Design the moving table of a ball screw stage. Datum: the screw's axis, mid-table; the table's face is 15 mm above.

- Ball nut: plain cylinder 24 x 40 mm on a 12 mm screw, inserted from the motor side, held by its ends, free to settle 0.25 mm sideways. An M26 x 1.5 ring 10 mm long clamps it with 2 kN. A 5 mm pin from one side, 15 mm ahead of centre, enters its keyway.
- Rollers: four spacers with 8.96 x 2.2 mm spigots at ±29 mm across, ±15 mm along, 15 mm below. M5 nuts 13 x 11 x 5 mm hold them.
- End caps: two 6.3 mm pegs at ±15 mm along, 11.5 mm long, with 7.2 mm barbs 9.5 mm in.
- Fixtures: M5, two rows 30 mm apart, adjustable across.

Loads: 25 kg, 470 N thrust, 1,700 N in a jam. Room: 80 mm across, 65 mm along, 17 mm below. 1,500 a year.

Fixture nuts above and roller nuts below both want slots across the table, 30 mm apart. One 60 x 30 mm extrusion in 6063-T6 gives them all, sawn 70 mm long. Its two core holes become the seats for the caps' pegs and the keyway pin.

The nut's seat is bored crosswise from the motor side: 24.5 mm wide, 52 mm deep, with an M26 x 1.5 mouth. The 0.5 mm of play lets the nut settle. Ahead of its shoulder, a 17.5 mm hole clears the screw.

The bore breaks into the slots, so only about 50 mm² of shoulder carries the nut. Clamp and jam together press it at 3,700 / 50 = 74 MPa, which the alloy bears. The nut also fills the middle of the top slots, so fixtures bolt on to either side of it.

Spigot seats of 9 mm go through the 2.5 mm slot lips and fix the rollers' places. Peg seats are 6.5 mm, with a 7.5 mm groove for the barbs.

The model, in build123d:

```python
"""Carriage. The origin lies on the screw's axis, in the middle of the profile."""

from build123d import *

LEAD_IN = 0.5  # chamfer on bores and shaft ends
EDGE = 0.3  # break on small edges
SLOT_OPEN = 6.2
PROFILE_R = 0.4  # least radius of an extrusion die
ROD_D = 6
ROD_X = 18.5
CARRIAGE_W, CARRIAGE_L, CARRIAGE_H, CARRIAGE_R = 70, 60, 30, 1
CARRIAGE_CELL = 30
CARRIAGE_SLOT = dict(lip=2.5, wide=16.5, side=2.7, deep=9)  # takes slot 6 nuts of the 30 series
CARRIAGE_VOID = [(4.6, 12.8), (4.6, 8.9), (9, 4.5)]  # a quarter of the middle chamber
CARRIAGE_CORE = 5
SCREW_HOLE = 17.5
NUT_SEAT, NUT_SEAT_L = 24.5, 52  # bored from the motor side, it breaks into the slots; the nut has room to settle on the screw's axis
RING_THREAD = 26
RING_THREAD_L = 10
PEG_SEAT, PEG_SEAT_L = 6.5, 13
CATCH_D, CATCH_AT, CATCH_W = 7.5, 9.5, 2  # groove for the caps' barbs
ROLLER_ROOT = 15
ROLLER_X = ROD_X + (ROD_D + ROLLER_ROOT) / 2
SPIGOT_SEAT = 9
DOWN = (Align.CENTER, Align.CENTER, Align.MAX)
SPIGOT_HOLES = [(i * ROLLER_X, j * CARRIAGE_CELL / 2) for i in (1, -1) for j in (-1, 1)]
CORE_Y = (-CARRIAGE_CELL / 2, CARRIAGE_CELL / 2)


def on_face(z, points, flip=False):
    """Places for holes in a face at height z, which looks up, or down if flipped."""
    return [Location((x, y, z), (180 * flip, 0, 0)) for x, y in points]


def lead_in(d, size=LEAD_IN):
    """Chamfers the mouth of a hole at each of the current places."""
    Cone(d / 2, d / 2 + size, size, align=DOWN, mode=Mode.SUBTRACT)


def t_slot(lip, wide, side, deep):
    """A profile's slot: its mouth lies on the origin and it reaches down."""
    floor = wide / 2 - (deep - lip - side)
    half = [(SLOT_OPEN / 2, 1), (SLOT_OPEN / 2, -lip), (wide / 2, -lip), (wide / 2, -lip - side), (floor, -deep)]
    with BuildSketch() as slot:
        Polygon(*[(-x, y) for x, y in half], *half[::-1], align=None)
    return slot.sketch


def chamber(quarter):
    """A profile's middle chamber, mirrored from one quarter."""
    half = quarter + [(x, -y) for x, y in quarter[::-1]]
    with BuildSketch() as room:
        Polygon(*[(-x, y) for x, y in half], *half[::-1], align=None)
    return room.sketch


def carriage_section():
    with BuildSketch() as section:
        Rectangle(CARRIAGE_L, CARRIAGE_H)
        faces = [Rot(0, 0, a) * Pos(y, CARRIAGE_H / 2) for a in (0, 180) for y in CORE_Y]
        sides = [Rot(0, 0, a) * Pos(0, CARRIAGE_L / 2) for a in (90, 270)]
        with Locations(*faces, *sides):
            add(t_slot(**CARRIAGE_SLOT), mode=Mode.SUBTRACT)
        add(chamber(CARRIAGE_VOID), mode=Mode.SUBTRACT)
        corners = [v for v in section.vertices() if abs(v.X) + abs(v.Y) > (CARRIAGE_L + CARRIAGE_H) / 2 - CARRIAGE_R]
        others = [v for v in section.vertices() if v not in corners]
        fillet(others, PROFILE_R)
        fillet(corners, CARRIAGE_R)
        with GridLocations(CARRIAGE_CELL, 0, 2, 1):
            Circle(CARRIAGE_CORE / 2, mode=Mode.SUBTRACT)
    return section.sketch


with BuildPart() as carriage:
    extrude(Plane.YZ.offset(-CARRIAGE_W / 2) * carriage_section(), CARRIAGE_W, dir=(1, 0, 0))
    with Locations(Location((0, CARRIAGE_L / 2, 0), (-90, 0, 0))):
        CounterBoreHole(SCREW_HOLE / 2, NUT_SEAT / 2, NUT_SEAT_L)
        Hole(RING_THREAD / 2, RING_THREAD_L)
        lead_in(RING_THREAD, EDGE)
    with Locations(*[Location((side * CARRIAGE_W / 2, y, 0), (0, 90 * side, 0)) for side in (-1, 1) for y in CORE_Y]):
        Hole(PEG_SEAT / 2, PEG_SEAT_L)
        lead_in(PEG_SEAT, EDGE)
        with Locations((0, 0, -CATCH_AT)):
            Cylinder(CATCH_D / 2, CATCH_W, align=DOWN, mode=Mode.SUBTRACT)
    with Locations(*on_face(-CARRIAGE_H / 2, SPIGOT_HOLES, flip=True)):
        Hole(SPIGOT_SEAT / 2, CARRIAGE_SLOT["lip"] + 1)
        lead_in(SPIGOT_SEAT, EDGE)

result = carriage.part
```
